- 8,000 a year, one for each solvent waste cap. It joins a drain hose to the cap's PTFE body.
- Datum: centre of the port's mouth, on the body's flat top.
- Port: 1/8 NPT, 10.24 at the mouth, taper 1:16, thread 11.5 deep, countersunk to 10.6. The flat ends 6.2 from the axis on the outer side.
- Neighbours: finger-tightened heads 7.2 across, the nearest two 16.3 from the axis.
- Hoses: 5 to 9 bore, led up and outward. They drain 250 ml/min by gravity from 200 above.
- Height: 48 above the flat.
- Loads: 10 N sideways at the tip; 50 N along the spout as a hose goes on.
- The user must be able to aim it without losing the seal.
- Carries acetonitrile, methanol, water and dilute acids at 5 to 40 °C.

Polypropylene stands this waste up to 40 °C and moulds cheaply. The mould parts in the plane of the bend, and two tapered pins form straight bores that meet in the knee. The narrowest point is 2.9 mm, where 250 ml/min runs at 0.63 m/s and needs only some 60 mm of head.

The stub tapers from 10.40 to 9.98 mm over 6.7. When the 11.4 foot seats on the flat, covering the countersink, the thread is 0.16 tight all along. A turn back for aiming still leaves 0.10. A 6.9 hexagon takes a 7 mm spanner.

The spout leans 26 degrees and ends 41 mm up. Cones of 9.8, 7.2 and 5.6 mm suit the hoses, with the smallest at the tip; their square rear edges hold the hose.

The bend is 6.1 mm thick. At its foot 10 N at the tip gives about 16 MPa, half of what polypropylene yields at, so hoses should be pushed on along the spout.

The model, in FreeCAD:

```python
"""Hose barb."""

import FreeCAD as App
import Part
from FreeCAD import Vector
from math import cos, radians, sin, tan

NPT_D = 10.24
NPT_TAPER, NPT_HAND_TIGHT = 1 / 16, 4.1  # on diameter; from the male's small end to the gauge plane
STUB_H, STUB_BORE, STUB_CHAMFER = 6.7, 5.5, 0.5
STUB_TIP_D = NPT_D - NPT_HAND_TIGHT * NPT_TAPER
FOOT_D, FOOT_H, FOOT_EDGE = 11.4, 0.8, 0.4  # wide enough to cover a 1/8 NPT port and seat round it
HEX_AF, HEX_Z, HEX_EDGE = 6.9, 9.6, 0.1
ELBOW_D, ELBOW_R, ELBOW_BLEND, KNEE_Z, BEND = 6.1, 18, 0.25, 14.2, 26
CONES = [(5.8, 9.8), (6.3, 9.8), (12.6, 7), (12.6, 5.8), (14.4, 5.8), (14.4, 7.2), (14.8, 7.2), (20.7, 5),
         (23.2, 4.9), (23.2, 5.6), (23.6, 5.6), (27.7, 4.3), (28.5, 4.2)]  # distance from the knee, diameter
SPOUT_L, SPOUT_BORE = CONES[-1][0], 3.2
KNEE_BORE, STEM_BORE, PIN_DRAFT = 2.9, 3.2, 0.6
STUB_Z = -STUB_H
SPOUT = App.Placement(Vector(0, 0, KNEE_Z), App.Rotation(Vector(0, 1, 0), BEND)).toMatrix()


def rise(run, angle):
    return run * tan(radians(angle))


def turned(points):
    """Solid of revolution about Z from (radius, z) points."""
    profile = Part.makePolygon([Vector(r, 0, z) for r, z in points + points[:1]])
    return Part.Face(profile).revolve(Vector(0, 0, 0), Vector(0, 0, 1), 360)


def barb_bores():
    """Two straight, tapered bores that meet in the knee, square to the spout."""
    top = KNEE_Z + 1
    stem = turned([(0, STUB_Z), (STUB_BORE / 2, STUB_Z), (STEM_BORE / 2 + rise(top, PIN_DRAFT), FOOT_H),
                   (STEM_BORE / 2, top), (0, top)])
    stem = stem.cut(Part.makeCylinder(ELBOW_D, ELBOW_D).transformed(SPOUT))
    spout = Part.makeCone(KNEE_BORE / 2, SPOUT_BORE / 2, SPOUT_L).transformed(SPOUT)
    return stem, spout


root = CONES[0][0]

# 1/8 NPT stub of the standard's taper and length, foot, and hexagon for a 7 mm spanner
stub = Part.makeCone(STUB_TIP_D / 2, (STUB_TIP_D + STUB_H * NPT_TAPER) / 2, STUB_H, Vector(0, 0, STUB_Z))
stub = stub.makeChamfer(STUB_CHAMFER, [e for e in stub.Edges if e.CenterOfMass.z < STUB_Z + 0.01])
foot = Part.makeCylinder(FOOT_D / 2, FOOT_H)
foot = foot.makeFillet(FOOT_EDGE, [e for e in foot.Edges if e.CenterOfMass.z > FOOT_H - 0.01])
hex_r = HEX_AF / 2 / cos(radians(30))
corners = [Vector(hex_r * cos(radians(60 * i)), hex_r * sin(radians(60 * i)), FOOT_H) for i in range(6)]
hexagon = Part.Face(Part.makePolygon(corners + corners[:1])).extrude(Vector(0, 0, HEX_Z - FOOT_H))
hexagon = hexagon.makeChamfer(HEX_EDGE, [e for e in hexagon.Edges if e.CenterOfMass.z > HEX_Z - 0.01])
barb = stub.fuse(foot).fuse(hexagon).removeSplitter()

# Bend, blended into the hexagon; it bears 10 N sideways at the tip, so the hose is pushed on along the spout
tangent = ELBOW_R * tan(radians(BEND / 2))
bend_z = KNEE_Z - tangent
lower = Part.makeCylinder(ELBOW_D / 2, bend_z - HEX_Z, Vector(0, 0, HEX_Z))
section = Part.Face(Part.Wire(Part.makeCircle(ELBOW_D / 2, Vector(0, 0, bend_z))))
elbow = section.revolve(Vector(ELBOW_R, 0, bend_z), Vector(0, 1, 0), BEND)
upper = Part.makeCylinder(ELBOW_D / 2, root - tangent, Vector(0, 0, tangent)).transformed(SPOUT)
barb = barb.fuse(lower).fuse(elbow).fuse(upper).removeSplitter()
barb = barb.makeFillet(ELBOW_BLEND, [e for e in barb.Edges if isinstance(e.Curve, Part.Circle)
                                     and abs(e.CenterOfMass.z - HEX_Z) < HEX_EDGE])

# Three cones, for hoses of 5 to 9 mm bore
cones = turned([(0, root)] + [(d / 2, s) for s, d in CONES] + [(0, SPOUT_L)]).transformed(SPOUT)
barb = barb.fuse(cones).removeSplitter()
for bore in barb_bores():
    barb = barb.cut(bore)

result = barb
Part.show(result)
```
